In a shop robot's sprung drive, this part holds the fixed axle of one hub motor and slides up and down with it; 400 are needed a year, for indoor floors that are mopped. Measured from the axle's centre, the axle is 17 mm round with level flats 7 mm above and below, a separate clamp cap 52 mm long with four 6.6 mm holes at 18 × 34 mm presses on the upper flat, two upright 12 mm posts stand 45 mm fore and aft with two 21 × 30 mm ball bushes (410 N each) on each, and rubber stops with faces 50.5 mm below and 47.5 mm above must end the travel at 16 mm each way. A 32 mm spring round each post presses down on the part, the tyre carries up to 250 N at 47 mm outboard with 15 N m of peak torque and 182 N of thrust, and there is room for 20 mm inboard and 22 mm outboard of the posts' line.

The stops leave 98 mm; less 32 mm of travel, the block is 66 mm high. That takes two bushes in each bore with 6 mm between them, so their centres lie 36 mm apart. Peak torque and thrust load a bush with about 250 N fore and aft, and the overhang of tyre load and thrust adds about 210 N across: some 330 N together, within 410.

I mill it from 6061, because the two bores must be parallel or the slide sticks. Notch, axle groove, threads and bores all open upward, so one clamping cuts them true to each other. The bores are 21 H7 with a 0.4 mm lead for the bushes.

The groove is 17.1 mm wide and its floor bears the lower flat, which stops the axle turning. The cap's seat lies 0.5 mm below the upper flat, so the four M6 screws clamp the axle and not the block. A width of 34 mm covers the springs and leaves 6.5 mm of wall beside the bores.

CAD program (CadQuery, mm):

```python
"""Wheel carrier. About the axle, which runs along x in a groove."""

import cadquery as cq

GROUND = 22  # clearance under covers and floor plate
FLOOR_T = 6
WHEEL_D = 165
POST_Y = 45
TRAVEL = 16
STOP_T = 4
CARRIER_W, CARRIER_L, CARRIER_H, CARRIER_R, CARRIER_NOTCH, BUSH_LEAD = 34, 122, 66, 5, 58, 0.4
AXLE_FLATS = 14
AXLE_GROOVE = 17.1
CAP_GAP = 0.5
CAP_PITCH = (18, 34)
CAP_TAP = 17
FLOOR_TOP = GROUND + FLOOR_T
AXLE_Z = WHEEL_D / 2
CARRIER_Z = FLOOR_TOP + STOP_T + TRAVEL
LOW = (True, True, False)
BUSH_OD = 21  # housing bore, H7

low = CARRIER_Z - AXLE_Z
cap_seat = cq.Workplane("XY", origin=(0, 0, AXLE_FLATS / 2 - CAP_GAP))
groove_floor = cq.Workplane("XY", origin=(0, 0, -AXLE_FLATS / 2))
top = cq.Workplane("XY", origin=(0, 0, low + CARRIER_H))

carrier = (
    cq.Workplane("XY", origin=(0, 0, low))
    .box(CARRIER_W, CARRIER_L, CARRIER_H, centered=LOW)
    .edges("|Z")
    .fillet(CARRIER_R)
    .cut(cap_seat.box(CARRIER_W, CARRIER_NOTCH, CARRIER_H, centered=LOW))
    .copyWorkplane(cap_seat)
    .rarray(*CAP_PITCH, 2, 2)
    .hole(6, CAP_TAP)
    .cut(groove_floor.box(CARRIER_W, AXLE_GROOVE, CARRIER_H, centered=LOW))
    .copyWorkplane(top)
    .pushPoints([(0, -POST_Y), (0, POST_Y)])
    .hole(BUSH_OD)  # H7
    .edges("%CIRCLE")
    .filter(lambda e: abs(e.radius() - BUSH_OD / 2) < 0.01)
    .chamfer(BUSH_LEAD)
)

result = carrier
```
